The head of our lifting arm is two upright steel cheeks, 10 mm thick and 200 mm deep from front to back, on a 20 mm base. Their inner faces are 226 mm apart. We need a piece that ties them together at the front, low down, 6 mm behind their front edges.

Take the base's top as zero. A lift cylinder with a 180 mm wide guard swings above this piece and comes down to about 157 mm at its lowest. A rotary air union stands in the middle of the head, up to 75 mm high, and a fitter must get a hand to it from the front.

When the arm's load hangs out to one side, it tries to rack the cheeks with about 2 kN m. 150 a year, painted surroundings, indoors.

A flat plate does this best, because racking loads it in its own plane. I use 8 mm S355, laser-cut and welded along the base and up both cheeks.

It fills the 226 mm between the cheeks and is 144 mm high at the sides, so the cylinder's guard passes about 13 mm above it at its lowest. The sides keep their full height because they carry the weld to the cheeks.

The middle is cut down in a hollow of 65 mm radius, whose bottom lies 40 mm above the base. A hand reaches the union over it, and the 40 mm that stays still joins both sides in one piece. The sloping edges run into the hollow without a sharp inner corner, where a crack could start. Straight from the laser, the hollow's edges would be sharp just where the hand passes, and could cut it. So the hollow and its slopes are rounded by 1 mm on both faces, before the plate is welded in and painted. All other edges stay as the laser leaves them.

The model, in CadQuery:

```python
"""Head front, drawn lying flat: x runs from cheek to cheek, y up from the base's top, and z through the thickness toward the front."""

import math
import cadquery as cq

CHEEK_IN = 113
FRONT_T = 8
FRONT_H = 144
HOLLOW_Y, HOLLOW_R = 105, 65
HOLLOW_EDGE_R = 1  # a hand passes over these edges


w = CHEEK_IN

# where the slope from the top's inner corner touches the hollow's circle
rise = FRONT_H - HOLLOW_Y
angle = math.atan2(rise, w - 22) - math.acos(HOLLOW_R / math.hypot(w - 22, rise))
touch_x = HOLLOW_R * math.cos(angle)
touch_y = HOLLOW_Y + HOLLOW_R * math.sin(angle)

result = (
    cq.Workplane("XY")
    .moveTo(-w, 0)
    .lineTo(w, 0)
    .lineTo(w, FRONT_H)
    .lineTo(w - 22, FRONT_H)
    .lineTo(touch_x, touch_y)
    .threePointArc((0, HOLLOW_Y - HOLLOW_R), (-touch_x, touch_y))
    .lineTo(22 - w, FRONT_H)
    .lineTo(-w, FRONT_H)
    .close()
    .extrude(FRONT_T)
    .edges("%CIRCLE")
    .fillet(HOLLOW_EDGE_R)  # on both faces; it runs on up the slopes, which are tangent
)
```
